Two uprights stand at the sides of a laboratory animal station: one carries a light sheet-metal plate on its flank, the other a clamp with a small spout, and one design should serve both, 80 a year in all. Measured from the top of the breadboard below, which is 12.7 mm thick and tapped M6 right through, the plate is held by M4 screws at 115.5 and 141.5 mm, and the clamp has a 12.7 mm bore, 20 mm deep, whose end lies at 150.5 mm. The plate must face a chosen direction whatever the thread's start, and a hand may knock the top with 10 N.

The clamp's bore sets the diameter at 12.7 mm, so the post is turned from bright 6061-T6 bar of that size and keeps its outer surface.

A post screwed down hard would stop at whatever angle its thread gives. This one ends in an M6 stud, 14 mm long, and stands 5.5 mm above the breadboard. It is turned until the plate faces right, and a 3 mm thin nut locks it. That leaves 8.5 mm of stud in the board.

The weakest section is the 4.6 mm relief above the thread. A 10 N knock at the top, 145 mm higher, bends it at 1450 / 9.6 = 151 MPa, against a yield of about 276.

The body is 145 mm long, with a 0.5 mm chamfer that leads the clamp on. Two M4 threads go right through it, 110 and 136 mm above its foot. They stay empty on the post that carries the clamp.

CAD program (OpenSCAD, mm):

```openscad
// Side post. Its M6 stud goes into the breadboard; z = 0 is the foot of its body, 5.5 above the breadboard's top.

$fn = 96;

POST_D = 12.7;
POST_STUD = 14;
SIDE_POST_L = 145;
SIDE_PLATE_SCREWS = [110, 136];

eps = 0.01;
r = POST_D / 2;

difference() {
    rotate_extrude()
        polygon([
            [0, -POST_STUD],
            [2.3, -POST_STUD],
            [3, 0.7 - POST_STUD],
            [3, -2],
            [2.3, -2],
            [2.3, 0],
            [r, 0],
            [r, SIDE_POST_L - 0.5],
            [r - 0.5, SIDE_POST_L],
            [0, SIDE_POST_L]
        ]);

    for (z = SIDE_PLATE_SCREWS)
        translate([0, 0, z])
            rotate([0, 90, 0])
                cylinder(d = 4, h = POST_D + 2 * eps, center = true);
}
```
